We need the lower half of a small aircraft's centre body, 100 a year, light and fit for belly landings. Datum: wing-root chord, x aft, y right, z up, in mm.

It meets the upper half at z = 0 and ends aft on a line through (312, 0), (279, ±110) and (270, ±289). The given outer lines run from a 34 round neck at x −60 to end ribs at y ±289; the belly is flat and 34 deep. A thin skin will cover it. A frame and a 27.9 nose spigot are bonded inside; the frame's front wall stands at x 57, behind the camera. A hollow keel, bonded to the skin under the belly from x 58 to about 190, takes the landings on its sole at z −80; it has a drain of its own at the back.

Leave room for:
- a camera flange 58 × 89 at (26, 0), its two front corners cut off by 12, top at z −17, floating 1.5 all round
- a finned heat sink 40 × 34 at (99, −91), z −20
- thumb notches 30 × 30 at x 105, inboard of the ribs
- at z −2, a receiver 30 × 30 at (250, 0) and aerials 9 × 56 at (86, −190) and (226, −200)
- a 4 mm socket for the airspeed probe, along x at y 224, z 0, back to x 25

Rests must back the frame's tray at (204, 0), z −17, and the power board at (180, −37.5), z −7. Cooling air and water must get out.

A light shell with a curved outside and many seats inside suits moulded foam: one shot forms them all, and 100 a year can carry a mould. The wall is 3.3 mm; round the spigot it is 3 at the neck's end and thickens aft. The end faces have 0.6 degrees of draft and the walls of the inner bays 3, so the mould lets go.

The skin will close the surface, so the foam needn't be whole. Between and behind the two spanwise webs at x 70 and 212 it opens into triangles with 3.7 mm bars. It stays solid round the receiver, aerials, notches and outlets, which need a seat or an edge. Over the keel it stays whole but for one drain, to spread the load of a landing.

The camera's opening gets a 4.2 mm wall in front and at the sides, and the 1.5 mm of float asked for; behind, the frame's front wall closes it. Two tapered pins at (262, ±105), 5.6 mm across where they leave the joint, set the upper half in place while the glue cures. Air leaves through two 30 × 10 slots at (228, ±48), and water through drains at (120, 0) and (60, −188), which the draft opens to 6 and 5.2 mm at the outside. The first empties into the keel, and the keel's own drain lets that water out.

The model, in CadQuery:

```python
"""Lower shell: side -1 in the functions below."""

import math
import cadquery as cq

ROOT_Y, ROOT_CHORD = 292, 308               # joint of body and panel
SECTION = (0.128, 0.182, 0.143, 0.06)       # weights of the upper surface, nose to tail
BELLY = 0.58                                # depth below the chord to height above it
FULL_BELLY, FULL_FROM, FULL_TO = 115, (15, 62), (250, 131)   # the belly is flat-bottomed round the battery and its socket: half its width, and where that sets in and runs out
CHIN = (4, -44)                             # here the belly runs into the round neck
LAND = 1.55                                 # half the trailing edge, which must fill in the mould
BODY_WALL = 3.3
LATTICE, LATTICE_R = 3.7, 2                 # behind the leading edge's closed box the core is a lattice of triangles: its bars and their corners
DRAFT, SHUT_OFF, GLUE = 1, 3, 0.1
NECK_X, NECK_R, NECK_BORE = -60, 17, 14
HUMP = [(-85, NECK_R, 22), (NECK_X, NECK_R, 23), (-40, 21, 26), (-19, 31, 35), (2, 42, 50), (27, 51, 58), (52, 56, 62), (85, 58.5, 64),
        (115, 57.5, 64), (150, 53, 63), (186, 46, 61), (240, 32.5, 55), (282, 21, 46), (320, 10.5, 36), (356, 0, 28)]
BAY = [(-27, 14), (-11, 40), (5, 72), (17, 105), (21, 150), (19, 230), (13, 300), (238, 300), (244, 130), (262, 70), (296, 16)]
SEAM = [(269, 300), (279, 110), (312, 0)]   # the upper shell carries the whole trailing edge behind this line
WEB_X, WEB = (70, 212), 3.8                 # moulded spanwise webs
LATTICE_Y, TAIL_Y, TAIL_X, SEAM_LAND = (125, 178, 231, 284), (7, 45, 85), 246, 4   # land ahead of the seam
KEY_AT, KEY_D, KEY_H = (262, 105), 6, 2.6   # pins that set the shells to each other
OUTLET_AT, OUTLET = (228, 48), (30, 10)     # cooling air
DRAINS, DRAIN_D = [(120, 0), (60, -188)], 5   # into the keel, and just behind the air grille of the upper half
PROBE_Y = 224
PROBE_D = 4
PROBE_END = 25
PLY, RIB = 2, 3
MID_Y = 120
WALL_X = (57, 131)                          # front faces of the two bay walls
TRAY_Z = -17
TRAY_END = 210
LATCH_AT = (105, 2)
KEY_NOTCH = (30, 30)
CAMERA_X = 26
FLANGE = (58, 89)
WELL_Z, WELL_GAP, WELL_WALL = -15, 1.5, 4.2   # the lower shell's well, in which the flange floats
FLANGE_KEY = 12                             # the front corners are cut off, so that the module goes in one way only
STACK_X = 180
SPACER = 8
POWER_Z = TRAY_Z + PLY + SPACER
REST_Y, REST = -37.5, (58, 3.5)             # a rib of the lower shell backs the power board where its plugs are pushed in
SHELF_Z = -2                                # moulded shelves in the lower shell
VIDEO_AT = (99, -91)
SINK_Z, SINK, FINS, FIN, FIN_PITCH = -20, (40, 34, 2), 7, (1, 15), 4   # the transmitter's heat sink; its fins stand through the belly
RECEIVER_AT, RECEIVER = (250, 0), (30, 30, 10)
ANTENNAS, ANTENNA = [(86, -190), (226, -200)], (9, 56, 1.6)
SIDES = (1, -1)                             # right and left, or upper and lower
LEAN = math.tan(math.radians(DRAFT))


def ease(x, a, b):
    t = min(max((x - a) / (b - a), 0), 1)
    return t * t * (3 - 2 * t)


def faired(rows, x):
    """The row at x on a smooth curve through the rows."""
    k = min(max(sum(r[0] <= x for r in rows) - 1, 0), len(rows) - 2)
    before, a, b, after = rows[max(k - 1, 0)], rows[k], rows[k + 1], rows[min(k + 2, len(rows) - 1)]
    step, t = b[0] - a[0], (x - a[0]) / (b[0] - a[0])
    slope = lambda p, q, i: (q[i] - p[i]) / (q[0] - p[0])
    return [a[i] + (b[i] - a[i]) * t * t * (3 - 2 * t) + step * t * (1 - t) * ((1 - t) * slope(before, b, i) - t * slope(a, after, i)) for i in (1, 2)]


def leading_edge(y):
    """The body's leading edge sweeps forward toward the root."""
    return 10 * (1 - (y / ROOT_Y) ** 4)


def trailing_edge(y):
    """Two hollow curves that meet in the point of the tail."""
    y = math.hypot(y, 4) - 4
    return ROOT_CHORD + 24 * max(1 - y / (ROOT_Y - 4), 0) ** 1.7 + 24 * math.exp(-y / 28)


def aerofoil(t):
    """The square of the upper surface's height, in chords; it is negative ahead of the nose."""
    u = min(max(t, 0), 1)
    return t * ((1 - u) * sum(w * math.comb(3, k) * u ** k * (1 - u) ** (3 - k) for k, w in enumerate(SECTION))) ** 2


def squared(x, y, side=1):
    """The square of the body's height: the wing, the hump or belly that swells from it, and the round neck."""
    wing = lambda y: ROOT_CHORD ** 2 * aerofoil((x - leading_edge(y)) / (trailing_edge(y) - leading_edge(y)))
    fade = lambda y: 1 - math.exp(-((trailing_edge(y) - x) / 30) ** 2)
    high, wide = faired(HUMP, x)
    bell = math.exp(-(y / wide) ** 2)
    if side < 0:
        bell += (math.exp(-abs(y / FULL_BELLY) ** 5) - bell) * ease(x, *FULL_FROM) * ease(x, *FULL_TO)
    blend = wing(y) + max(high ** 2 - wing(0), 0) * bell * fade(y) / max(fade(0), 1e-9)
    return blend + (high ** 2 - y * y - blend) * ease(x, -30, NECK_X) * ease(abs(y), 60, 30)


def depth(x, square, side):
    """The lower skin is the flatter one, but for the round neck and the radius of the leading edge."""
    flat = (1 - ease(x, *CHIN)) * (1 - ease(x, 120, 20) / (1 + max(square, 0) / 25))
    return 1 if side > 0 else (1 - BELLY) * flat - 1


def skin(x, y, side, under=0.0):
    """The point of the foam's upper or lower surface over x, y, or the point that lies so far under it."""
    level = lambda x, y: depth(x, squared(x, y, side), side) ** 2 * squared(x, y, side)
    z, e = side * math.sqrt(max(level(x, y), 0)), 0.01
    normal = cq.Vector(0, 0, side)
    if under and x < trailing_edge(y) - 0.5:
        normal = cq.Vector(level(x - e, y) - level(x + e, y), level(x, y - e) - level(x, y + e), 4 * e * z).normalized()
    return cq.Vector(x, y, z + side * LAND * ease(x, 100, 250)) - normal * under


def lining(x, y):
    """The point of the shell's inside."""
    return skin(x, y, -1, BODY_WALL)


def curve(points):
    return cq.Edge.makeSpline(points, parameters=list(range(len(points))))


def crowded(count, first=0.0, last=1.0, even=0.0):
    """Stations from first to last that crowd toward the leading edge; even is the share that is evenly spaced."""
    return [first + (last - first) * (even * k / count + (1 - even) * (1 - math.cos(k * math.pi / 2 / count))) for k in range(count + 1)]


def fan(root, level=0.0):
    """Lines in plan that fan out from the neck to the root: from where the leading edge stands level high, first to the spine, then to the trailing edge."""
    def line(end):
        at = lambda s: (NECK_X + (end[0] - NECK_X) * s, root + (end[1] - root) * s)
        edge, within = 0, 1 if end[0] < 200 else 0.8
        for _ in range(44):
            s = (edge + within) / 2
            edge, within = (edge, s) if squared(*at(s)) > level ** 2 else (s, within)
        return [at(s) for s in crowded(28, edge, 1, 0.1 if level else 0)]
    return ([line((NECK_X + (trailing_edge(0) - NECK_X) * (k / 28) ** 1.2, 0)) for k in range(29)],
            [line((trailing_edge(y), y)) for y in (root * (k / 14) ** 1.7 for k in range(15))])


def lofted(sections):
    """The curved faces through the sections, without the flat ends."""
    return [face for face in cq.Solid.makeLoft(sections).Faces() if face.geomType() != "PLANE"]


def skinned(fore, aft):
    """The faces of a body from the sections of its right half, with caps at the neck and the roots."""
    def cap(edges):
        rim = cq.Wire.assembleEdges(edges)
        if not rim.IsClosed():
            rim = cq.Wire.assembleEdges([*edges, cq.Edge.makeLine(rim.endPoint(), rim.startPoint())])
        return cq.Face.makeFromWires(rim)
    faces = [*lofted(fore), *lofted(aft), cap(aft[-1].Edges())]
    return faces + [face.mirror("XZ") for face in faces] + [cap([*fore[0].Edges(), *fore[0].mirror("XZ").Edges()])]


def body():
    """The centre body; its ends have the draft of its lower shell."""
    root, lean = ROOT_Y - RIB, -0.6 * LEAN
    fore, aft = ([[skin(*at, 1) for at in line[::-1]] + [skin(*at, -1) for at in line[1:]] for line in lines] for lines in fan(root))
    fore[0] = [cq.Vector(NECK_X + lean * p.z, p.y, p.z) for p in fore[0]]
    aft[-1] = [cq.Vector(p.x, root - lean * p.z, p.z) for p in aft[-1]]
    faces = skinned([cq.Wire.assembleEdges([curve(run)]) for run in fore],
                    [cq.Wire.assembleEdges([curve(run), cq.Edge.makeLine(run[-1], run[0])]) for run in aft])
    return cq.Solid.makeSolid(cq.Shell.makeShell(faces)).fix()


def under_skin():
    """All that lies a wall's thickness under the lower skin."""
    root, floor = ROOT_Y, BODY_WALL + 1
    fore, aft = ([[lining(*at) for at in line] for line in lines] for lines in fan(root, 1.2 * BODY_WALL))
    fore[0] = [cq.Vector(NECK_X, p.y, p.z) for p in fore[0]]
    aft[-1] = [cq.Vector(p.x, root, p.z) for p in aft[-1]]
    post = lambda p: cq.Edge.makeLine(cq.Vector(p.x, p.y, floor), p)
    faces = skinned([cq.Wire.assembleEdges([post(run[0]), curve(run)]) for run in fore],
                    [cq.Wire.assembleEdges([post(run[0]), curve(run), post(run[-1])]) for run in aft])
    rim = [e for e in cq.Shell.makeShell(faces).Edges() if all(abs(e.positionAt(t).z - floor) < 1e-3 for t in (0, 0.5, 1))]
    lid = cq.Face.makeFromWires(cq.Wire.assembleEdges(rim))
    return cq.Solid.makeSolid(cq.Shell.makeShell(faces + [lid])).fix()


def both(half):
    """An outline from its right half."""
    return half + [(x, -y) for x, y in half[::-1] if y]


def drafted(outline, z0, z1, angle=DRAFT):
    """The outline, a face on z = 0, extruded from z0 to z1 and narrowing by the angle."""
    part = cq.Solid.extrudeLinear(outline, cq.Vector(0, 0, abs(z1 - z0)), angle)
    return (part if z1 > z0 else part.mirror("XY")).translate(cq.Vector(0, 0, z0))


def polygon(points):
    face = cq.Face.makeFromWires(cq.Wire.makePolygon([cq.Vector(x, y, 0) for x, y in points], close=True))
    return face if face.normalAt().z > 0 else cq.Face.makeFromWires(cq.Wire.makePolygon([cq.Vector(x, y, 0) for x, y in points[::-1]], close=True))


def rounded(points, radius):
    """A polygon with rounded corners."""
    face = polygon(points)
    return face.fillet2D(radius, face.Vertices())


def oblong(at, size, radius, grow=0.0):
    x, y = size[0] / 2 + grow, size[1] / 2 + grow
    return rounded([(at[0] + i * x, at[1] + j * y) for i, j in ((-1, -1), (1, -1), (1, 1), (-1, 1))], radius + grow)


def disc(at, d):
    return cq.Face.makeFromWires(cq.Wire.makeCircle(d / 2, cq.Vector(at[0], at[1], 0), cq.Vector(0, 0, 1)))


def rod(d, start, length):
    """A round bar that runs aft from its start."""
    return cq.Solid.makeCylinder(d / 2, length, cq.Vector(*start), cq.Vector(1, 0, 0))


def inset(corners, margin):
    """The triangle whose sides lie a margin within those of the given one: it shrinks toward the centre of the inscribed circle."""
    a, b, c = corners
    sides = (math.dist(b, c), math.dist(c, a), math.dist(a, b))
    u, v = (sum(s * p[i] for s, p in zip(sides, corners)) / sum(sides) for i in (0, 1))
    radius = abs((b[0] - a[0]) * (c[1] - a[1]) - (b[1] - a[1]) * (c[0] - a[0])) / sum(sides)
    scale = 1 - margin / radius
    return [(u + (x - u) * scale, v + (y - v) * scale) for x, y in corners]


def lattice(rows, bar):
    """The windows between rows of corners in plan. A bar runs along each edge of a cell and across it, zigzag from cell to cell."""
    windows = []
    for i, (near, far) in enumerate(zip(rows, rows[1:])):
        for j in range(len(near) - 1):
            a, b, c, d = ([near[j], near[j + 1], far[j + 1], far[j]] * 2)[(i + j) % 2:][:4]
            for corners in ((a, b, c), (a, c, d)):
                windows.append(rounded(inset(corners, bar / 2), LATTICE_R))
    return windows


def well_outline(grow, back):
    """The well round the flange; its sides run aft to x = back."""
    x, y, key = FLANGE[0] / 2 + grow, FLANGE[1] / 2 + grow, FLANGE_KEY + grow * (2 - math.sqrt(2))
    return rounded(both([(back, y), (CAMERA_X + key - x, y), (CAMERA_X - x, y - key)]), 2)


SHELVES = [(RECEIVER_AT, RECEIVER), *((at, ANTENNA) for at in ANTENNAS)]


def body_room():
    """The hollow of the shell, as its mould's core forms it."""
    bays = drafted(polygon(both(BAY)), 1, -62, SHUT_OFF).cut(
        *(drafted(oblong((x, hand * (MID_Y + 105)), (WEB, 200), 1.5), 2, -30, -SHUT_OFF) for x in WEB_X for hand in SIDES),
        *(drafted(oblong(at, size, 1, 1), SHELF_Z, -30, -DRAFT) for at, size in SHELVES),
        drafted(oblong(VIDEO_AT, (SINK[0] + 6, SINK[1]), 1, 1), SINK_Z, -40, -DRAFT),
        drafted(oblong((TRAY_END - 6, 0), (10, 16), 2), TRAY_Z, -40, -DRAFT),
        drafted(oblong((STACK_X, REST_Y), REST, 1), POWER_Z, -40, -DRAFT),
        drafted(well_outline(WELL_GAP + WELL_WALL, WALL_X[0] - 3), WELL_Z, -40, -SHUT_OFF),
    )
    neck = rod(2 * NECK_BORE, (NECK_X - 5, 0, 0), BAY[0][0] + 5 - (NECK_X - 5))
    probe = rod(PROBE_D + GLUE, (0, PROBE_Y, 0), PROBE_END)
    return under_skin().intersect(bays).fuse(neck, probe)


def body_openings():
    """Recesses and holes that the mould's cavity forms."""
    fins = (SINK[0], (FINS - 1) * FIN_PITCH + FIN[0])
    return [drafted(well_outline(WELL_GAP, CAMERA_X + FLANGE[0] / 2 + WELL_GAP), WELL_Z + 5, -45, -DRAFT),
            drafted(oblong(VIDEO_AT, fins, 0.1, 0.4), SINK_Z + 1, -40, -DRAFT), *(drafted(disc(at, DRAIN_D), -3, -40, -DRAFT) for at in DRAINS),
            *(drafted(oblong((LATCH_AT[0], hand * (ROOT_Y - RIB)), (KEY_NOTCH[0], 2 * KEY_NOTCH[1]), 4), -3, -20, -3) for hand in SIDES),
            *(drafted(oblong((OUTLET_AT[0], hand * OUTLET_AT[1]), OUTLET, 4), -6, -35, -DRAFT) for hand in SIDES)]


def seam_x(y):
    (x0, y0), (x1, y1) = next(run for run in zip(SEAM, SEAM[1:]) if run[1][1] <= y)
    return x0 + (x1 - x0) * (y - y0) / (y1 - y0)


def body_windows():
    """The lattice of the shell's shoulders and tail, which its skin covers."""
    front, back = WEB_X[0] + WEB / 2, WEB_X[1] - WEB / 2
    cells = lambda stations, xs: [w for hand in SIDES for w in lattice([[(x, hand * y) for x in xs(y)] for y in stations], LATTICE)]
    inner = (cells(LATTICE_Y, lambda y: [front + (back - front) * k / 3 for k in range(4)]) + cells(LATTICE_Y, lambda y: [back + WEB, seam_x(y) - SEAM_LAND])
             + cells(TAIL_Y, lambda y: [TAIL_X, seam_x(y) - SEAM_LAND]))
    solid = [*(oblong(at, size, 1, 2) for at, size in SHELVES), *(oblong((OUTLET_AT[0], hand * OUTLET_AT[1]), OUTLET, 4) for hand in SIDES),
             *(oblong((LATCH_AT[0], hand * (ROOT_Y - RIB)), (KEY_NOTCH[0], 2 * KEY_NOTCH[1]), 4, 1) for hand in SIDES)]
    return [drafted(w, 0, -36, -0.6) for w in inner if all(w.distance(face) > LATTICE - 0.5 for face in solid)]


def body_keys():
    return [drafted(disc((KEY_AT[0], hand * KEY_AT[1]), KEY_D), -1, KEY_H, 10) for hand in SIDES]


def below_seam(draft):
    """The lower shell's share of the body."""
    return drafted(polygon(both([(NECK_X - 20, SEAM[0][1]), *SEAM])), 0, -45, draft)


shell = (
    cq.Workplane(obj=body())
    .intersect(below_seam(0.6))
    .union(cq.Workplane().newObject(body_keys()))
    .cut(cq.Workplane(obj=body_room()))
    .cut(cq.Workplane().newObject(body_openings()))
    .cut(cq.Workplane().newObject(body_windows()))
)

result = shell
```
